Please design the removable inner side of a walking robot's right thigh. It supports the idle end of the hip pitch joint. Datum: the pitch axis in the leg's midplane; x toward the other leg, y back, z up, in mm.

The hip block fills x ±12.5 and reaches 28 below the axis; the thigh swings 90° forward and 30° back round it. The servo's 6 mm boss ends at x 15.5. Round it sits a bush with a 12 × 1 flange from x 12.8 and a 9 mm sleeve to x 16. A flat lead with an 8.8 × 3 plug must pass out here.

The thigh's joint face is at x 7.5, with screws at y ±5, z −42.5 in spigots 4.4 across and 1.2 high. Below z −47.2 the thigh itself runs on out to x 12.2, so the cheek must end above that. A 6.5 mm cable bundle runs fore and aft at x 17.8, z −12, and needs holding at y 23 with a 2.5 mm tie. The other leg begins beyond x 26.

Load on the bush: about 16 N. One a year, indoors.

The bush lies outside the hip block and the joint face well inside it. The cheek is therefore 7 mm thick at the axis, runs down past the block and steps inward below it. It is printed in PLA with its outer face on the bed and the bush seat on top. Layers of 0.1 mm let seat and joint face both end on a whole layer. Only the part round the axis lies flat on the bed. The waist curves up to 7.8 mm clear of it and the eye starts 0.4 mm above it, so both are printed on support.

The seat is 9.2 mm across, with a 12.6 mm step that traps the bush's flange against the hip block. A 10 × 4.2 mm keyhole behind it passes the plug, so the lead needs no splice.

At the joint, one socket is round and the other is a slot 0.4 mm longer. The pair locates the cheek but doesn't jam on a small pitch error. The screws' heads seat 3 mm from the joint face. The sockets take 1.4 mm of that, so the screws grip 1.6 mm of material.

An eye 3.6 mm thick reaches back to y 26.6, with a 3.2 × 2 mm slot for the tie. It holds the bundle clear of the other leg.

The model, in build123d:

```python
"""Right thigh cheek."""

import functools
import math
from build123d import *

X, Y, Z = Vector(1, 0, 0), Vector(0, 1, 0), Vector(0, 0, 1)
LEFT = 1
THIGH = 62
SERVO_H = 23
BOSS_D = 6
WALL = 1.6
FLOOR = 2
FIT = 0.2
GAP = 0.5
CLEAR_D = 2.3
COUNTERBORE_D = 4.4
SPIGOT_D = 4.4
SPIGOT_H = 1.2
CHEEK_GRIP = 3
SLOT_FLOAT = 0.4  # of two sockets that locate a print, the second is so much longer than it is wide
FACE = (SERVO_H + FLOOR) / 2  # a servo's top face, from the middle of its fork
FORK = FACE + GAP  # the cheeks' inner faces
BUSH_D = 9
BUSH_L = 3.2
BUSH_FLANGE_D = 12
BUSH_FLANGE_T = 1
BUSH_FLOAT = 0.3
PLUG_WAY = (10, 4.2)
LOOM_D = 6.5
THIGH_R = 12
THIGH_ROWS = [(0, -20, 20.6, -12, 12, 3), (-7, -20, 20.6, -12, 12, 3), (-14, -19.7, 20.6, -12, 12, 3), (-21, -18.9, 20, -12, 12, 3),
              (-28, -17.4, 18.4, -12, 12, 3), (-34, -15.4, 15.9, -12, 12, 3), (-40, -12.8, 12.8, -12, 11.8, 3), (-45, -12.2, 12.2, -12, 11.5, 2.5),
              (-51, -12.2, 12.2, -12, 11, 2.5), (-58, -12.2, 12.2, -12, 10, 2.5)]
THIGH_CROTCH, THIGH_SEAM_X, THIGH_SEAM_Z = -31, -7.5, -47
THIGH_SCREWS = [(k * 5, -42.5) for k in (1, -1)]
LOOM_AT = (-17.8, 23, -12)  # the leg's loom is tied here, behind the inner cheek and clear of the other leg's
EYE_T, EYE_SLOT = 3.6, (3.2, 2)  # the eye for that tie: its thickness and its slot
HIP_BACK = 30
ARCH_R, ARCH_RISE = 35, 2.4


def seat(at, out, tail):
    """Where a servo or a horn sits: z along its output, x toward the long end of its case."""
    return Location(Plane(origin=at, x_dir=tail, z_dir=out))


def pitch_seat(side, tail=-Z):
    return seat(side * FACE * X, side * X, tail)


def joint_spots(side, x, points):
    """Screws that hold an inner cheek, on its mating face; z points out through the cheek."""
    return [seat((side * x, y, z), -side * X, Y) for y, z in points]


def block(x, y, z, mode=Mode.ADD, at=Location()):
    """A rectangular pad or pocket between the given limits."""
    with Locations(at * Pos(sum(x) / 2, sum(y) / 2, sum(z) / 2)):
        Box(abs(x[1] - x[0]), abs(y[1] - y[0]), abs(z[1] - z[0]), mode=mode)


def both(half):
    return -half, half


def turned(*steps):
    """A solid of revolution about z through (diameter, z) steps."""
    with BuildPart() as solid:
        with BuildSketch(Plane.XZ):
            Polygon((0, steps[0][1]), *((d / 2, z) for d, z in steps), (0, steps[-1][1]), align=None)
        revolve(axis=Axis.Z)
    return solid.part


def bore(places, *steps, mode=Mode.SUBTRACT):
    """A stepped hole at each place, or a round boss."""
    tool = turned(*steps)
    with Locations(*places):
        add(tool, mode=mode)


def plan(plane, x0, x1, y0, y1, radius):
    with BuildSketch(plane) as sketch:
        with Locations(((x0 + x1) / 2, (y0 + y1) / 2)):
            RectangleRounded(x1 - x0, y1 - y0, radius)
    return sketch.sketch


def skin(rows, at=Location()):
    """The sections of a limb, for a loft."""
    return [plan(Plane(at * Pos(0, 0, z)), *size) for z, *size in rows]


def round_end(row, radius, trim):
    """Rows that close a cheek round its axis, from the tip inward; the rim draws in by trim at the two sides."""
    z, x0, x1, y0, y1, corner = row
    rows = []
    for angle in map(math.radians, (10, 24, 42, 65)):
        half, drawn = abs(radius) * math.sin(angle), 1 - math.sqrt(1 - math.cos(angle) ** 4)
        a, b = x0 + trim[0] * drawn, x1 - trim[1] * drawn
        rows.append((z + radius * math.cos(angle), a, b, -half, half, min(corner, 0.8 * half, 0.45 * (b - a))))
    return rows


def plug_way(at, z):
    """A keyhole for a servo's plug"""
    block(both(PLUG_WAY[0] / 2), both(PLUG_WAY[1] / 2), z, Mode.SUBTRACT, at)


def bush_seat(at):
    return at * Pos(0, 0, -SERVO_H - FLOOR - BUSH_FLOAT) * Rot(180, 0, 0)


def idler_bore(at):
    """The seat of the idler bush in a loose cheek, and the way out for the lead"""
    flange, sleeve = BUSH_FLANGE_D + 0.6, BUSH_D + FIT
    bore([bush_seat(at)], (flange, 0), (flange, BUSH_FLANGE_T), (sleeve + 0.6, BUSH_FLANGE_T), (sleeve, BUSH_FLANGE_T + 0.3), (sleeve, BUSH_L + FIT),
        (BOSS_D + 1, BUSH_L + FIT), (BOSS_D + 1, 10))
    plug_way(bush_seat(at) * Rot(0, 0, 90), (0, 10))


def socket_pair(places, width, depth):
    """A round socket locates a piece. The second is a slot that points at the first: it clocks the piece and leaves the pitch free"""
    first, second = places
    bore([first], (width, 0), (width, depth))
    with BuildSketch(Plane(second.position, first.position - second.position, Plane(second).z_dir)) as slot:
        SlotCenterToCenter(SLOT_FLOAT, width)
    extrude(slot.sketch, depth, mode=Mode.SUBTRACT)


def spigot_holes(places):
    socket_pair(places, SPIGOT_D + FIT, SPIGOT_H + FIT)
    socket_pair(places, CLEAR_D, CHEEK_GRIP)
    bore(places, (COUNTERBORE_D, CHEEK_GRIP), (COUNTERBORE_D, 14))


@functools.cache
def thigh_body():
    """Both cheeks and the waist, before the inner cheek is parted off."""
    with BuildPart() as body:
        loft(skin(round_end(THIGH_ROWS[0], THIGH_R, (4, 4)) + THIGH_ROWS))
        with BuildSketch(Plane.YZ):
            Polygon((-20, 20), (-20, THIGH_CROTCH), (0, THIGH_CROTCH), (20, THIGH_CROTCH - 20 * math.tan(math.radians(HIP_BACK))), (20, 20), align=None)
        extrude(amount=FORK, both=True, mode=Mode.SUBTRACT)
        with BuildSketch(Plane.XZ.offset(6)):
            with Locations((0, THIGH_CROTCH - ARCH_RISE + ARCH_R)):
                Circle(ARCH_R)
            Rectangle(2 * FORK, 2 * THIGH, mode=Mode.INTERSECT)
        extrude(amount=20, mode=Mode.SUBTRACT)
    return body.part


@functools.cache
def make_left_thigh_cheek():
    (x, y, z), (slot_w, slot_h) = LOOM_AT, EYE_SLOT
    low, root, tip = z + LOOM_D / 2, THIGH_R - 3, y + slot_w / 2 + FLOOR
    with BuildPart() as cheek:
        add(thigh_body())
        block((-30, THIGH_SEAM_X), both(20), (THIGH_SEAM_Z, 20), Mode.INTERSECT)
        with BuildSketch(Plane.YZ.offset(x)) as eye:  # the wrapped loom is tied under this eye
            with Locations((root, low)):
                Rectangle(tip - root, slot_h + 2 * WALL, align=Align.MIN)
            fillet(eye.vertices().group_by(Axis.X)[-1], 1.5)
            with Locations((y, low + WALL + slot_h / 2)):
                Rectangle(slot_w, slot_h, mode=Mode.SUBTRACT)
        extrude(amount=EYE_T / 2, both=True)
        idler_bore(pitch_seat(LEFT))
        spigot_holes(joint_spots(LEFT, THIGH_SEAM_X, THIGH_SCREWS))
    return cheek.part


part = make_left_thigh_cheek()

with BuildPart() as other:
    add(part)
    mirror(about=Plane.YZ, mode=Mode.REPLACE)

result = other.part
```
